- The soft, heated seat of a 1000 mL round glass flask, Ø131. It spreads the heat and keeps glass off the wire.
- Datum: flask axis and the seat's free upper rim face, mm.
- The flask's lowest point goes 77 below the rim face; up to 30 N.
- Behind the seat: a Ø2 heating cord, sewn on in close turns, and soft insulation.
- Above the rim: a steel lip, from radius 73 to 76, presses it down by up to 0.9.
- A hoop of Ø3 wire, mean Ø168.8, lies on the rim and is sewn to it, so that the rim can't slip inward.
- 450 °C for hours on end; spills pass through; brushed clean when cold.
- 4,000 a year.

The seat must be soft and still insulate at 450 °C, which calls for a mineral textile. E-glass yarn bears 550 °C, and crocheting it in rounds gives a bowl without seams or folds. It is then drawn onto a former, on which the cord is sewn. The hoop lies on the side that the former fills, so it is sewn in once the nest is off.

The fabric is 2 mm thick: enough to spread the heat between turns, and for the lip to sink in. The rounds form ribs 1 mm high, 6.5 mm apart. Their crests lie at a radius of 66 mm, 0.5 mm off the glass, and give where the flask touches. Open stitches, about 4 mm apart, let spills through.

Above the half-sphere the wall rises straight, then turns outward over a 6 mm shoulder, which guides the flask in. The rim runs out to a radius of 86 mm, well past the lip, and ends in a hem 4 mm high. The hoop lies in the corner of that hem.

The model, in CadQuery:

```python
"""Nest. Bowl crocheted from E-glass yarn, with a hem round its brim; its rows are drawn as ribs and its open stitches as pits.
The origin is the bowl's centre, on the flask axis and 11 mm below the rim face; z points up."""

from math import cos, pi
import cadquery as cq

HEIGHT = 198
OPENING_R = 75
LIP_DEPTH = 8
LIP_TURN = 2
FLASK_D, NEST_DEPTH, SHOULDER = 131, 77, 6
ROWS, ROW_PITCH, RIB_R, RIB_H, STITCH_PITCH, STITCH_W, STITCH_DEPTH = 17, 6.5, 2.4, 1, 4, 1.9, 0.7
KNIT = 2
BRIM_R = 86
HEM_H = 4
HEM_ROUND = 1.6
NEST_R = FLASK_D / 2 + 0.5 + RIB_H
NIP = 0.9  # of the lip in the soft brim
BRIM_Z = HEIGHT - LIP_DEPTH + NIP
NEST_Z = BRIM_Z - NEST_DEPTH + NEST_R - RIB_H  # centre of the bowl


def nest_line(beyond=0):
    """The nest's face about the bowl's centre: up from the bottom, over the shoulder and out along the brim to the hem."""
    r = NEST_R + beyond
    top = BRIM_Z - NEST_Z - beyond
    shoulder = SHOULDER - beyond
    return (
        cq.Workplane("XY")
        .moveTo(0, -r)
        .threePointArc((r * cos(pi / 4), -r * cos(pi / 4)), (r, 0))
        .lineTo(r, top - shoulder)
        .tangentArcPoint((shoulder, shoulder))
        .lineTo(BRIM_R - HEM_ROUND, top)
    )


def knit_rows(first, sunk):
    """A point of each row in the section, sunk so far behind the nest's face, from under the lip down."""
    line = nest_line().wire().val()
    length = line.Length()
    lip = length - (BRIM_R - HEM_ROUND - OPENING_R + LIP_TURN)
    runs = [(lip - (k + first) * ROW_PITCH) / length for k in range(ROWS)]
    return [line.positionAt(u) + line.tangentAt(u).cross(cq.Vector(0, 0, 1)) * sunk for u in runs]


def nest_room(beyond, top, rib_r, rib_sunk):
    """The room in and above the nest up to top, widened by beyond, less a round rib along each row."""
    hem = HEM_ROUND + beyond
    outline = (
        nest_line(beyond)
        .tangentArcPoint((hem, hem))
        .lineTo(BRIM_R + beyond, top)
        .lineTo(0, top)
        .close()
        .val()
    )
    section = cq.Sketch().face(outline).push(knit_rows(0.5, rib_sunk)).circle(rib_r, mode="s").reset()
    return cq.Workplane("XZ").placeSketch(section).revolve(360, (0, 0, 0), (0, 1, 0))


def nest_former():
    return nest_room(0, 30, RIB_R, RIB_R - RIB_H)


def stitch():
    return (
        cq.Workplane("XY", origin=(0, 0, -0.1))
        .rect(STITCH_W, STITCH_W)
        .extrude(STITCH_DEPTH + 0.1, taper=30)
        .val()
    )


def stitch_places():
    """The middle of each stitch hole, its z into the knit."""
    places = []
    for at, deeper in zip(knit_rows(1, 0), knit_rows(1, 1)):
        first = cq.Location(cq.Plane((at.x, 0, at.y), (0, 1, 0), (deeper.x - at.x, 0, deeper.y - at.y)))
        count = round(2 * pi * at.x / STITCH_PITCH)
        places += [cq.Location((0, 0, 0), (0, 0, 1), 360 * (k + 0.5) / count) * first for k in range(count)]
    return places


hole, places = stitch(), stitch_places()
stitches = cq.Compound.makeCompound([hole.moved(place) for place in places])
nest = (
    nest_room(KNIT, BRIM_Z - NEST_Z + HEM_H, 1.1, KNIT + 0.1)
    .cut(nest_former())
    .cut(cq.Workplane(obj=stitches))
)

result = nest
```
